On top of a serving robot's screen head sits a cover that carries the emergency stop and lets a camera see the ceiling. 1,500 a year.

Datum: the rear face of a steel tab inside the head. X to the robot's left, Y rearwards, Z up from the tab's screws.
- Tab: two 4.5 mm holes at X ±9, screws coming from the front.
- Stop switch: M16 thread, collar 38 mm, axis at X 46, Y 18. It needs a flat seat, a nut behind the panel and 20 mm of depth. It is pressed with 20 N.
- Camera: looks straight up at X −46, Y 14; its lens is 14 mm wide and its top is at Z 9. A 2 mm dark pane, 19.9 mm across, covers it.
- Screen frame: its top edge, level at Z 14 and 150 mm wide, meets this cover at Y −25.
- Head shell: the cover sits on its curved back, from the supplied surface, with a 0.2 mm gap.

Drinks get spilled here. No screws in sight.

The cover is a low hump that carries on the screen frame's top edge. Its top is level across and falls rearwards by 1 degree. That is the mould's draft, and it also lets water run off. It widens from 150 mm at the top to 200 mm lower down, and its lower edge follows the head shell with the 0.2 mm gap.

I mould it in PC-ABS with 2.5 mm walls. The mould opens rearwards; one slide from above forms both holes in the top and the shallow field round the window.

The switch's collar is wider than the hump has room for near its rear edge. A round swelling of 42 mm gives it a full seat, with a 16.2 mm hole for the thread. The pane sits in a 20 mm hole above the camera. The field round it is sunk 0.4 mm, falls with the top and runs out through the rear edge. Closed at the rear, it would leave a 0.4 mm step 2 mm behind the pane, and that would hold spilled water in the camera's view.

Two 8 mm bosses run from the rear wall to the tab and take tapping screws from the front. The screen frame hides these afterwards. The bosses' roots are rounded by 1.2 mm.

The part in FreeCAD (millimetres):

```python
"""Head top. The origin is on the floor under the robot's centre; the brief's datum lies at Y -53, Z 1125, with the axes the same way round."""

import math
import FreeCAD as App
import Part
from FreeCAD import Vector

SIDES = (1, -1)  # left, right


def pairs(*places):
    """Each place on the left, followed by its twin on the right."""
    return [(side * x, y) for x, y in places for side in SIDES]


THIN_WALL = 2.5
DRAFT = 1
PIN_DRAFT = 0.6
ROOT_R = 1.2
HEAD_Y, HEAD_Z, HEAD_TILT = -135, 1045, 25
HEAD = App.Placement(Vector(0, HEAD_Y, HEAD_Z), App.Rotation(Vector(1, 0, 0), 90 - HEAD_TILT))
HEAD_W, HEAD_H, HEAD_CROWN, HEAD_CORNER = 299, 205, 6.5, 46
BEZEL_T = 12
HEAD_T = 60
HUMP_Z = 1139
HUMP_FRONT_Y = -84
HUMP_Y = -22
HUMP_TOP_W = 150
HUMP_W = 200
HUMP_H = 30
HUMP_FALL = 12
TURRET_D = 42
STOP_AT = (46, -35)
STOP_HOLE = 16.2
TOP_WINDOW_AT = (-46, -39)
TOP_WINDOW_D = 20
TOP_PANEL = (54, 24, 0.4)
TAB_Z = 1125
HUMP_SCREW_X = 9
BRACKET_T = 4
BRACKET_TAB_Y = -57


def tan(degrees):
    return math.tan(math.radians(degrees))


def block(x0, x1, y0, y1, z0, z1):
    return Part.makeBox(x1 - x0, y1 - y0, z1 - z0, Vector(x0, y0, z0))


def rod(d, z0, z1):
    return Part.makeCylinder(d / 2, z1 - z0, Vector(0, 0, z0))


def peg(d, y0, y1, at, draft=PIN_DRAFT):
    """A drafted boss or core pin at (x, z), d across at y0 and narrowing towards the rear at y1; a negative draft widens it."""
    x, z = at
    return Part.makeCone(d / 2, d / 2 - (y1 - y0) * tan(draft), y1 - y0, Vector(x, y0, z), Vector(0, 1, 0))


def outline(points, y):
    """A closed wire of points (x, z) at that y; a third number rounds that corner."""
    corners = [Vector(p[0], y, p[1]) for p in points]
    count = len(points)
    starts, ends, arcs = [], [], []
    for i, p in enumerate(points):
        corner = corners[i]
        if len(p) == 2:
            starts.append(corner)
            ends.append(corner)
            arcs.append(None)
            continue
        r = p[2]
        before = (corners[i - 1] - corner).normalize()
        after = (corners[(i + 1) % count] - corner).normalize()
        half = before.getAngle(after) / 2
        start = corner + before * (r / math.tan(half))
        end = corner + after * (r / math.tan(half))
        middle = corner + (before + after).normalize() * (r / math.sin(half) - r)
        starts.append(start)
        ends.append(end)
        arcs.append(Part.Arc(start, middle, end).toShape())
    edges = []
    for i in range(count):
        if arcs[i]:
            edges.append(arcs[i])
        edges.append(Part.LineSegment(ends[i], starts[(i + 1) % count]).toShape())
    return Part.Wire(edges)


def head_outline(z, inset, chin):
    """A rectangle with bowed sides and round corners; chin draws its lower edge up."""
    a, b = HEAD_W / 2 - inset, HEAD_H / 2 - inset - chin / 2
    x, y = a - HEAD_CROWN, b - HEAD_CROWN
    r = HEAD_CORNER - inset
    # the circles of the right side and of the top
    side_r = (y ** 2 + HEAD_CROWN ** 2) / (2 * HEAD_CROWN)
    top_r = (x ** 2 + HEAD_CROWN ** 2) / (2 * HEAD_CROWN)
    side_c = Vector(a - side_r, 0, 0)
    top_c = Vector(0, b - top_r, 0)
    # the corner's circle touches both from within
    apart = (top_c - side_c).Length
    u = (top_c - side_c) * (1 / apart)
    along = ((side_r - r) ** 2 - (top_r - r) ** 2 + apart ** 2) / (2 * apart)
    off = math.sqrt((side_r - r) ** 2 - along ** 2)
    centre = side_c + u * along + Vector(-u.y, u.x, 0) * off
    s = side_c + (centre - side_c) * (side_r / (side_r - r))
    t = top_c + (centre - top_c) * (top_r / (top_r - r))
    m = centre + (s + t - centre * 2).normalize() * r

    half = [(s.x, -s.y), (a, 0), (s.x, s.y), (m.x, m.y), (t.x, t.y), (0, b), (-t.x, t.y), (-m.x, m.y)]
    points = [Vector(px, py + chin / 2, z) for px, py in half + [(-px, -py) for px, py in half]]
    return Part.Wire([Part.Arc(points[i], points[i + 1], points[(i + 2) % 16]).toShape() for i in range(0, 16, 2)])


def head_back_body(inset):
    sections = []
    for z in (2 - BEZEL_T, inset - HEAD_T):
        deep = -BEZEL_T - z
        sections.append(head_outline(z, inset + deep * tan(6), deep * tan(14)))
    body = Part.makeLoft(sections, True, True)
    return body.makeFillet(10 - inset, [e for e in body.Edges if e.CenterOfMass.z < inset - HEAD_T + 0.1])


def hump_section(y, inset):
    """The hump's cross-section at that y, drawn in by the inset."""
    slope = math.degrees(math.atan2(HUMP_FALL, (HUMP_W - HUMP_TOP_W) / 2))
    half = [
        (HUMP_W / 2 - inset, HUMP_Z - 70 + inset),
        (HUMP_W / 2 - inset, HUMP_Z - HUMP_FALL - inset * tan((90 - slope) / 2), 10 - inset),
        (HUMP_TOP_W / 2 - inset * tan(slope / 2), HUMP_Z - inset, 30 - inset),
    ]
    return outline(half + [(-p[0], *p[1:]) for p in reversed(half)], y)


def above_floor(inset):
    """All that lies above the hump's sloping underside."""
    space = block(-300, 300, -300, 300, 0, 300)
    place = App.Placement(Vector(0, HUMP_Y, HUMP_Z - HUMP_H + inset), App.Rotation(Vector(1, 0, 0), 20))
    return space.transformed(place.toMatrix())


def hump_body(inset=0.0):
    """The level hump on the head. Its top falls to the rear by the draft, and is HUMP_Z high at HUMP_FRONT_Y, a little ahead of the joint where head_envelope trims it."""
    front = HUMP_FRONT_Y
    rear = HUMP_Y - inset
    sections = [hump_section(front, inset), hump_section(rear, inset + (rear - front) * tan(DRAFT))]
    body = Part.makeLoft(sections, True, True).common(above_floor(inset))
    edges = [
        e for e in body.Edges
        if e.CenterOfMass.y > front + 1 and (e.CenterOfMass.y > rear - 0.1 or e.CenterOfMass.z < HUMP_Z - 25)
    ]
    body = body.makeFillet(4.5 - inset, edges)
    return body.fuse(turret(inset)).removeSplitter()


def turret(inset):
    """The round swelling under the stop button."""
    r = TURRET_D / 2 - inset
    body = Part.makeCylinder(r, HUMP_H + 10 - inset, Vector(0, 0, -HUMP_H - 10))
    body = body.makeFillet(1.5 - inset / 2, [e for e in body.Edges if e.CenterOfMass.z > -inset - 0.1])
    body = body.transformed(hump_top(STOP_AT).toMatrix()).common(above_floor(inset))
    if inset == THIN_WALL:
        floor = min(body.Faces, key=lambda f: f.CenterOfMass.z)
        body = body.makeFillet(ROOT_R, floor.Edges)
    return body


def hump_top(at):
    """The place on the hump's top face over (x, y)."""
    return App.Placement(
        Vector(at[0], at[1], HUMP_Z - (at[1] - HUMP_FRONT_Y) * tan(DRAFT)),
        App.Rotation(Vector(1, 0, 0), -DRAFT),
    )


def head_envelope():
    """The head with a joint's gap round it, and all that lies before its seam."""
    envelope = head_back_body(-0.2).fuse(block(-200, 200, -200, 200, -BEZEL_T - 0.2, 80))
    return envelope.transformed(HEAD.toMatrix())


def top_panel(high=1.0):
    """The flat field round the top window; it runs out through the rear edge, so that no water stands on the pane."""
    length, width, deep = TOP_PANEL
    past = HUMP_Y + 5 - TOP_WINDOW_AT[1] - width / 2  # carries its rear corners clear of the hump
    field = block(-length / 2, length / 2, -width / 2, width / 2 + past, -deep, high)
    field = field.makeFillet(4, [e for e in field.Edges if e.Length < deep + high + 0.1])
    return field.transformed(hump_top(TOP_WINDOW_AT).toMatrix())


HUMP_SCREWS = pairs((HUMP_SCREW_X, TAB_Z))

tab = BRACKET_TAB_Y + BRACKET_T
hump = hump_body().cut([hump_body(THIN_WALL), head_envelope()]).removeSplitter()
hump = hump.fuse([peg(8, tab, HUMP_Y - 1, at, -PIN_DRAFT) for at in HUMP_SCREWS]).removeSplitter()

# the roots of the screw bosses on the rear wall
root_centres = [Vector(x, HUMP_Y - THIN_WALL, z) for x, z in HUMP_SCREWS]
roots = [e for e in hump.Edges if any((e.CenterOfMass - c).Length < 0.01 for c in root_centres)]
hump = hump.makeFillet(ROOT_R, roots)

hump = hump.cut([peg(3.4, tab - 1, HUMP_Y - 4.5, at) for at in HUMP_SCREWS])
hump = hump.cut([
    rod(STOP_HOLE, -5, 5).transformed(hump_top(STOP_AT).toMatrix()),
    rod(TOP_WINDOW_D, -5, 5).transformed(hump_top(TOP_WINDOW_AT).toMatrix()),
    top_panel(),
]).removeSplitter()

result = hump
Part.show(result)
```
